Both ends of a conveyor's driven roller need a piece that joins the roller to its 6 mm axle; with two to a boat, 20 are made a year. The roller is a PVC pipe, 32 mm outside with 1 mm of rubber on it, and has a seat 28 mm in diameter and 15 mm deep in each end. A 4.5 mm hole in the pipe, 7 mm from its end, lies over a flat on the axle that is 2.5 mm from the centre. Beyond the pipe's end, 3 mm away, is a side plate with a ball bearing flush in it, whose inner ring is 10.2 mm across. The belt is 1 mm thick and 153 mm wide on a pipe of 154 mm, and must not wander off. Up to 0.75 N m passes, in spray.

PVC cements to PVC, so a plug of the pipe's own material becomes one with it and needs no pins. I turn it with a spigot 27.9 mm in diameter and 14 mm long, which leaves 0.1 mm for the cement.

An M4 thread runs in radially, 7 mm from the shoulder. Its set screw goes through the pipe's hole and stands on the axle's flat. If one plug had to pass all 0.75 N m, the edge of the screw's tip, 1.25 mm off the axis, would push with 0.75/0.00125 = 600 N, and the screw has about 11 mm of plastic thread.

Outside the pipe a flange 40 mm across and 2 mm thick stands 2 mm above the belt's back and keeps it on track. A nose 9 mm across then reaches to 0.25 mm from the bearing. It is smaller than the inner ring, so it can touch only what turns with it. The flange is 1 mm off the plate with the roller centred, and still 0.75 mm off when the nose touches.

CAD program (CadQuery, mm):

```python
"""Head plug."""

import cadquery as cq

ROLLER_D = 32
ROLLER_L = 154
ROLLER_SEAT = 28
ROLLER_SCREW = 7
LAGGING_T = 1
PLUG_L = 14
PLUG_RIM = 3
PLUG_FLANGE_T = 2
PLUG_NOSE = 9
HEAD_FLOAT = 0.25
SIDE_Y = 80
AXLE_D = 6
HEAD_SEAT = ROLLER_SEAT - 0.1

LAGGED_D = ROLLER_D + 2 * LAGGING_T


def turned(*profile):
    """A half section of (diameter, z) points, revolved about z."""
    section = cq.Workplane("XZ").polyline([(d / 2, z) for d, z in profile]).close()
    return section.revolve(360, (0, 0), (0, 1))


def roller_end(roller, seat, length, bore, nose, play):
    """A plug whose flange keeps the belt on track; its shoulder lies on z = 0."""
    back, flange = ROLLER_L / 2 - SIDE_Y + play, roller + 2 * PLUG_RIM
    plug = turned((bore, back), (nose, back), (nose, -PLUG_FLANGE_T), (flange, -PLUG_FLANGE_T), (flange, 0), (seat, 0),
                  (seat, length), (bore, length))
    return plug.faces(">Z").edges().chamfer(0.5)


plug = roller_end(LAGGED_D, HEAD_SEAT, PLUG_L, AXLE_D, PLUG_NOSE, HEAD_FLOAT)
screw_hole = cq.Workplane("YZ").center(0, ROLLER_SCREW).circle(2).extrude(ROLLER_SEAT / 2)

result = plug.cut(screw_hole)
```
